An electronics drawer, 512 mm wide and up to 5 kg, slides in the top of an incubator's cabinet on two runners, and the left one, 1,000 a year, also ties the front frame to the left wall against a forward pull of up to 57 N from the open door. With heights from the drawer's underside and distances from the cabinet's front face and centre line, the wall's inner face is 322.5 mm out and has air slots that must stay open, except in a solid strip from 21.4 mm below to 0.8 mm above; the frame's screws come in from the side 27 mm back, 8.5 and 24.5 mm below, and two more come from the rear at the same heights, 286.5 mm out, through a wall return whose inner face is 624 mm back. The chamber's insulation reaches to 6.5 mm below the drawer, and its hot flange ends 7.5 mm behind the front face.

There are only 6.5 mm between drawer and insulation, so the runner is a single thickness of sheet: 1.5 mm DC01 steel, laser-cut, folded, welded to the wall and coated with it. That leaves 5 mm of air.

The shelf is 86.5 mm wide and reaches 20 mm under the drawer's edge. Half the drawer is 25 N, about 76 mm from the wall; over 322 mm of length that gives 25 x 76/(322 x 1.5²/6) = 16 MPa with the drawer shut.

The flange on the wall is 19 mm high, so it stays within the solid strip and covers none of the wall's slots. The lower screws lie deeper than that, so a tab at each end reaches 32.5 mm down. The front tab is in the wall's plane; the rear one is folded across to meet the return. Their 3.3 mm holes take 4.2 mm tapping screws.

The rail starts 14 mm behind the front face and so clears the hot flange by 6.5 mm.

The part in CadQuery (millimetres):

```python
"""Left rail. Heights run from the floor, with the drawer's underside at z = 947; y = 0 is the cabinet's front face and x = 0 its centre line."""

import cadquery as cq

T = 1.5
PILOT = 3.3
HALF = 324
REAR = 625.5
FIT = 0.5  # play where one welded assembly slides over another
FRAME_X = HALF + FIT
BACK = REAR + T
RAIL_TAB_X = 286.5
RAIL_SCREW_Z = (922.5, 938.5)
TRAY_X = 256
TRAY_Z = 947


def fold(plane, wall, foot, top, lip):
    """Section of a sheet with one square bend, from the foot of the wall up and over to the lip."""
    return (
        plane.moveTo(wall, foot)
        .lineTo(wall, top - 2 * T)
        .tangentArcPoint((-2 * T, 2 * T))
        .lineTo(lip, top)
        .lineTo(lip, top - T)
        .lineTo(wall - 2 * T, top - T)
        .tangentArcPoint((T, -T))
        .lineTo(wall - T, foot)
        .close()
    )


def make_right_rail():  # the drawer's runner, which also ties the frame to the body
    x, y, low = HALF - T, REAR - T, RAIL_SCREW_Z[0] - 8

    runner = fold(
        cq.Workplane("XZ", origin=(0, 14, 0)), x, TRAY_Z - 19, TRAY_Z, TRAY_X - 20
    ).extrude(-(y - 12 - 14))
    side_tab = cq.Workplane("XY", origin=(x - T, 14, low)).box(
        T, 40 - 14, TRAY_Z - 10 - low, centered=False
    )
    rear_tab = fold(
        cq.Workplane("YZ", origin=(RAIL_TAB_X - 12, 0, 0)), y, low, TRAY_Z, y - 20
    ).extrude(24)

    side_screws = (
        cq.Workplane("YZ", origin=(FRAME_X, 0, 0))
        .pushPoints([(27, z) for z in RAIL_SCREW_Z])
        .circle(PILOT / 2)
        .extrude(-6)
    )
    rail_screws = (
        cq.Workplane("XZ", origin=(0, BACK, 0))
        .pushPoints([(RAIL_TAB_X, z) for z in RAIL_SCREW_Z])
        .circle(PILOT / 2)
        .extrude(6)
    )
    return runner.union(side_tab).union(rear_tab).cut(side_screws).cut(rail_screws)


result = make_right_rail().mirror("YZ")
```
